In the palm of a prosthetic hand, a bronze yoke turns on a crank pin and pulls the fingers. The pulls act above the yoke and try to tip it off square. This part keeps it down.

- The crank pin is 5.95 mm across and ends in a shoulder, z = 0. A 4.97 mm stud goes on from there.
- The yoke's hub, 10 mm across with a 6 mm bore, ends at z = -0.03 and must stay free to turn, greased.
- A ball on the stud rests on this part at z = 1.47; a screw on top clamps both.
- A link's eye on that ball, 12.5 mm across and 2.5 mm thick, is centred at z = 3.77 and may tilt 16° any way.
- Tipping: 850 N acting 4.15 mm above the hub's middle, about 3.5 Nm.
- Five a year.

The cap must cover the yoke's hub and still keep out of the way of a tilting eye. A flat disc 10 mm across and 1.47 mm thick fails: at 16° the eye's underside comes down to about z = 1.04 over the rim. So the rim is only 0.7 mm high, and from there a cone rises to 6.3 mm across at the top, where the ball sits. The eye then clears the rim by about 0.3 mm.

The full 10 mm underneath bears on the whole of the hub's face. The 5.1 mm bore passes the stud and leaves a ring of the pin's shoulder to clamp on, so the screw never pinches the yoke and the 0.03 mm of play stays.

I make it in 42CrMo4, since the thin rim takes the tipping force and bronze runs well against steel. It is turned and parted off in one chucking, which keeps its faces square to the bore.

CAD program (CadQuery, mm):

```python
"""Crank cap."""

import cadquery as cq

PLAY = 0.1
SLIP = 0.03
EDGE = 0.3
YOKE_Z = (7.3, 11)
YOKE_HUB_D = 10
CRANK_CAP_RIM = 0.7
CRANK_SHOULDER = YOKE_Z[1] + SLIP
STUD_BALL_PIN = 5
STUD_BALL_NECK = 6.6
CRANK_CAP_TOP = 12.5

CRANK_CAP_T = CRANK_CAP_TOP - CRANK_SHOULDER
CRANK_CAP = [
    ((STUD_BALL_PIN + PLAY) / 2, 0),
    (YOKE_HUB_D / 2, 0),
    (YOKE_HUB_D / 2, CRANK_CAP_RIM),
    ((STUD_BALL_NECK - EDGE) / 2, CRANK_CAP_T),  # its cone clears the eye at full tilt
    ((STUD_BALL_PIN + PLAY) / 2, CRANK_CAP_T),
]

result = cq.Workplane("XZ").polyline(CRANK_CAP).close().revolve(360, (0, 0), (0, 1))
```
